Thirty branch neutrals, six of them up to 500 kcmil (20.7 mm across), eight up to 300 kcmil (16 mm) and sixteen up to 2 AWG (7.4 mm), end on this terminal block in a 1000 A panelboard, where all wires arrive from a gutter on the +x side and all screws face forward. It sits on a copper plate 101.6 mm wide with two M12 bolts at x = ±22.225; from the middle between them, y toward the feeder, a cable lug fills x = ±55 beyond y = 60.5, earthed brackets stand at y = -85.4 and 136.5 and need 25.4 mm of air, and the side wall is at x = 325.6, with 152 mm needed for bending. Beside the plate there is 6.9 mm of depth below its face, a cover lies 116 mm in front, up to 1000 A may flow with a 65 K rise, and the yearly need is 2,000.

Thirty ports in a single row would be far too long: the brackets leave about 171 mm. I stack them in three rows in one face toward the gutter, and make the block 170 mm long. That leaves 26.4 and 25.5 mm of air at its ends; the second is tight enough to be gauged before the bolts are tightened.

The ports are 22.5, 16.5 and 8 mm. Behind the face the top falls in steps, from 61 mm to 56 and 38. The larger, lower ports run deeper, so each row's screws (M20, M12, M6) go down from their own step and no wire crosses a screw.

The steps run the full length, so the bar is sawn from an aluminium 6101 extrusion, then drilled, tapped and tinned. A heel reaches 6 mm down beside the plate and leaves 3.75 mm of metal under the largest ports.

The 16 mm tang is notched round the feeder's lug. The 113 mm that remains carries 1000 / (113 × 16) = 0.55 A/mm².

The part in CadQuery (millimetres):

```python
"""Neutral bar. Three tiers of terminals for the branch neutrals, one for each pole space. All ports open in the face toward the gutter,
and the steps fall away behind it, so that no wire crosses a screw.
The origin lies on the plate's face, at the middle of the bar's length: 26 toward the feeder from the middle between the two bolts."""

import cadquery as cq


def spaced(count, pitch, middle=0):
    """Evenly spaced places about a middle."""
    return [middle + pitch * (i - (count - 1) / 2) for i in range(count)]


IN = 25.4
DRILL_POINT = 0.3  # length of a 118 degree point, in diameters
SMALL_PORT, SMALL_PITCH = 8, 10.5  # for stranded wire to 2 AWG, 7.4 across
MEDIUM_PORT, MEDIUM_PITCH = 16.5, 21  # to 300 kcmil, 16 across
LARGE_PORT, LARGE_PITCH = 22.5, 28  # to 500 kcmil, 20.7 across
PORT_LEAD = 0.75
NEMA_PITCH, NEMA_HOLE = 1.75 * IN, 9 / 16 * IN  # NEMA four-hole pad
TANG_T = 16
NEUTRAL_BAR_Y, NEUTRAL_BAR_L, NEUTRAL_RISERS, NEUTRAL_FACE = 289.5, 170, (59, 93, 117), 133  # an inch from the brackets at both ends
NEUTRAL_BASE_Y, NEUTRAL_TANG, NEUTRAL_HEEL = 263.5, 38, 6  # the bar's heel stands down beside the neutral plate
TANG_NOTCH_X, TANG_NOTCH_Y, TANG_NOTCH_R = 58, 28, 8.5  # the bar's tang is cut back round the neutral's main lug
# a tier is a row in its step of a block: the ports run from mouth to end, past the screws
# a row: its places, the diameter and height of its ports, the size of its screws
BOTTOM_TIER = dict(mouth=NEUTRAL_FACE, end=68, screws=80, top=38, places=spaced(6, LARGE_PITCH), port=LARGE_PORT, z=9, screw=20)
MIDDLE_TIER = dict(mouth=NEUTRAL_FACE, end=100, screws=108, top=56, places=spaced(8, MEDIUM_PITCH), port=MEDIUM_PORT, z=32.5, screw=12)
TOP_TIER = dict(mouth=NEUTRAL_FACE, end=121, screws=126, top=61, places=spaced(16, SMALL_PITCH), port=SMALL_PORT, z=49, screw=6)
TIERS = [BOTTOM_TIER, MIDDLE_TIER, TOP_TIER]


def outline(corners):
    """A closed sketch; a corner's third number is its radius."""
    points = [corner[:2] for corner in corners]
    shape = cq.Sketch().polygon(points + points[:1])
    for u, v, radius in corners:
        shape = shape.vertices(cq.selectors.NearestToPointSelector((u, v, 0))).fillet(radius).reset()
    return shape


def terminals(body, mouth, end, screws, top, places, port, z, screw):
    """Cuts a row of cable ports with lead-ins, and taps a screw hole down into each."""
    bore = (
        cq.Workplane("XZ")
        .polyline([
            (mouth, z),
            (mouth, z + port / 2 + PORT_LEAD),
            (mouth - PORT_LEAD, z + port / 2),
            (end, z + port / 2),
            (end - DRILL_POINT * port, z),
        ])
        .close()
        .revolve(360, (mouth, z), (end, z))
        .val()
    )
    ports = cq.Workplane("XY").pushPoints([(0, u) for u in places]).eachpoint(lambda place: bore.moved(place))
    screw_holes = (
        cq.Workplane("XY", origin=(0, 0, z))
        .pushPoints([(screws, u) for u in places])
        .circle(screw / 2)
        .extrude(top - z)
    )
    return body.cut(ports).cut(screw_holes)


def nema_holes(x, y):
    """One row of a NEMA pad, across the run of the plate."""
    return [(x - NEMA_PITCH / 2, y), (x + NEMA_PITCH / 2, y)]


def neutral_section():
    tang, fronts = NEUTRAL_TANG, (*NEUTRAL_RISERS[1:], NEUTRAL_FACE)
    steps = [corner for tier, back, front in zip(TIERS, NEUTRAL_RISERS, fronts) for corner in ((back, tier["top"], 2), (front, tier["top"], 1))]
    heel = [(NEUTRAL_RISERS[0], 0, 1), (NEUTRAL_RISERS[0], -NEUTRAL_HEEL, 1), (NEUTRAL_FACE, -NEUTRAL_HEEL, 1)]
    return [(-tang, 0, 1), *heel, *reversed(steps), (tang, TANG_T, 1), (-tang, TANG_T, 2)]


def neutral_bolts():
    return nema_holes(0, NEUTRAL_BASE_Y - NEUTRAL_BAR_Y)


bar = (
    cq.Workplane("XZ", origin=(0, NEUTRAL_BAR_L / 2, 0))
    .placeSketch(outline(neutral_section()))
    .extrude(NEUTRAL_BAR_L)
)

notch = (
    cq.Workplane("XY")
    .box(TANG_NOTCH_X + 2 * NEUTRAL_TANG, NEUTRAL_BAR_L - TANG_NOTCH_Y, BOTTOM_TIER["top"], centered=False)
    .edges("|Z")
    .fillet(TANG_NOTCH_R)
    .translate((-2 * NEUTRAL_TANG, TANG_NOTCH_Y, 0))
)
bar = bar.cut(notch)

for tier in TIERS:
    bar = terminals(bar, **tier)

bolt_holes = cq.Workplane("XY").pushPoints(neutral_bolts()).circle(NEMA_HOLE / 2).extrude(TANG_T)
result = bar.cut(bolt_holes)
```
